A robot's camera mast starts at a flat, upright aluminium cover 6 mm thick. Design the foot that holds the mast to it. One per robot, 40 robots a year.

Datum: the cover's face is z = 0, and x runs up along the mast's lower leg.
- Cover: two M6 threads at x = 0, y = ±12, and a 12.5 mm cable hole at x = 18, y = 0.
- Mast: steel tube, 20 mm outside, 16 mm inside. Its axis is parallel to the cover at z = 13, and its end is at x = 26.
- The camera cable must pass from the cover's hole into the tube without showing.

The head on top weighs 1.9 kg, with its mass centre about 0.25 m from the foot. Rain and hosing are normal.

The cable decides this shape: it has to turn a corner inside the foot. A 12.5 mm hole comes in from the cover and meets a 15 mm bore along the mast's axis. The bore stops at x = 10, short of the screws.

I mill the foot from a block of 6061, 26 mm thick, so the mast's axis lies in the middle. The socket is 20.2 mm wide and 20 mm deep, which leaves 0.1 mm of glue all round and walls of 2.9 mm at the thinnest, behind a 0.5 mm lead-in. The tube stands on the step down to 15 mm.

The head's moment is 1.9 × 9.81 × 0.25 = 4.7 N·m. Across screws 24 mm apart that is about 195 N each, easy for M6. Their heads sit 2 mm deep. The body is 40 mm wide at the screws and tapers to 28 mm at the mast.

Set dry against the cover, the foot would let hose water creep under it into the cable hole. So I bed it in liquid gasket, right round that hole, and both screws go in with medium threadlocker, which seals their threads in the cover. Whoever takes the foot off must clean both faces and lay a fresh bead.

CAD program (build123d, mm):

```python
"""Mast foot. x up the mast's slanted leg, z out of the shoulder's cover."""

from math import cos, radians, sin
from types import SimpleNamespace as Sizes
from build123d import *

def polar(r, angle):
    return r * cos(radians(angle)), r * sin(radians(angle))


def ring_of(r, count, first=0):
    return [polar(r, first + 360 * k / count) for k in range(count)]


def both(*points):
    """Each point and its mirror image about the first axis."""
    return [(u, side * v) for u, v in points for side in SIDES]


SIDES = (-1, 1)  # left, right
CLEARANCE = {2.5: 2.9, 3: 3.4, 4: 4.5, 5: 5.5, 6: 6.6, 8: 8.4}
COUNTERBORE = {2.5: 5, 3: 6, 4: 8, 5: 10, 6: 11}
LEAD_IN = 0.5
BOND = 0.2
GASKET = Sizes(free=0.5, fitted=0.4)
SHOULDER_MOTOR = Sizes(d=42, stator=42, stack=(56, 26, 18), pilot=25, shaft=12, reach=21, key=4, m=3, screws=ring_of(17, 4, 0), square=False)
LARGE_WORM = Sizes(name="Shoulder worm", module=3, d=31, half=20, bearings=("32004", "32004"), far=-31, near=31, mount=53, end=56, clock=180)
HEAVY_SHAFT = dict(d=35, bore=20, land=40, seal=55, hub=49, nut=48, pitch=1.5, key="10x8x28", bearing="6907", flange=68, m=6, bolts=ring_of(26, 6),
                   dowel=8, dowels=[polar(26, 30), polar(26, 150)], tether=35)
SHOULDER = Sizes(name="Shoulder", worm=LARGE_WORM, motor=SHOULDER_MOTOR, case="Shoulder gearmotor", side=1, teeth=27, face=24, half=19, inner=29, shoulder=43, out=50,
                 back=-85.5, room=94, **{**HEAVY_SHAFT, "key": "10x8x32"})
SHOULDER_AT = (-31, 47, 330)
DRUM = Sizes(r=53, foot=80, toe=-51, heel=78, lump=-76, lump_half=26, cover=6,
             screws=[polar(50, a) for a in (185, 230, 270, 310, 345)] + [(-45, 73), (10, 73), (70, 70)], ring_levels=(-74, 34), ring_angles=range(190, 350, 30))
MAST = Sizes(x=23, face=SHOULDER_AT[1] + SHOULDER.back - GASKET.fitted - DRUM.cover,
             knee=382, lean=52, d=20, wall=2, bend=40, slant=92, upright=44, foot=118, foot_thick=26, screws=both((0, 12)), lead=18)
ADD = Mode.ADD
CUT = Mode.SUBTRACT
DOWN = (Align.CENTER, Align.CENTER, Align.MAX)
WAYS = {"+X": (1, 0, 0), "-X": (-1, 0, 0), "+Y": (0, 1, 0), "-Y": (0, -1, 0), "+Z": (0, 0, 1), "-Z": (0, 0, -1)}


def outline(*corners):
    """A polygon; a third number rounds that corner."""
    with BuildSketch() as s:
        Polygon(*[c[:2] for c in corners], align=None)
        for x, y, r in (c for c in corners if len(c) == 3):
            fillet(s.vertices().sort_by_distance((x, y, 0))[0], r)
    return s.sketch


def symmetric(*corners):
    """An outline from its half above the x axis."""
    return outline(*corners, *[(c[0], -c[1], *c[2:]) for c in corners[::-1]])


def pad(sketch, a, b, plane=Plane.XY, mode=ADD):
    """Extrudes a sketch between two levels above a plane."""
    extrude(plane.offset(min(a, b)) * sketch, abs(b - a), dir=plane.z_dir, mode=mode)


def spots(points, level, way="+Z"):
    """Places on a face that looks that way; points are the other two coordinates, in the order x, y, z."""
    axis = "XYZ".index(way[1])
    return [Location(Plane((*p[:axis], level, *p[axis:]), x_dir=WAYS["+X" if axis else "+Y"], z_dir=WAYS[way])) for p in points]


def drilled(places, d, depth):
    with Locations(*places):
        Cylinder(d / 2, depth, align=DOWN, mode=CUT)


def seat(places, d, depth, lead=LEAD_IN):
    """A bore with a lead-in."""
    drilled(places, d, depth)
    with Locations(*places):
        Cone(d / 2, d / 2 + lead, lead, align=DOWN, mode=CUT)


def counterbored(places, m, head, depth):
    drilled(places, CLEARANCE[m], depth)
    drilled(places, COUNTERBORE[m], head)


top, axis = MAST.foot - MAST.slant + 20, [(0, MAST.foot_thick / 2)]
# The face at z = 0 is bedded in liquid gasket, right round the cable hole; the screws go in with medium threadlocker
with BuildPart() as p:
    pad(symmetric((top, 14, 2), (22, 20, 6), (-12, 20, 8)), 0, MAST.foot_thick)
    seat(spots(axis, top, "+X"), MAST.d + BOND, 20)
    drilled(spots(axis, top, "+X"), 15, top - 10)
    drilled(spots([(MAST.lead, 0)], 0, "-Z"), 12.5, MAST.foot_thick / 2)
    counterbored(spots(MAST.screws, MAST.foot_thick), 6, 2, MAST.foot_thick)

result = p.part
```
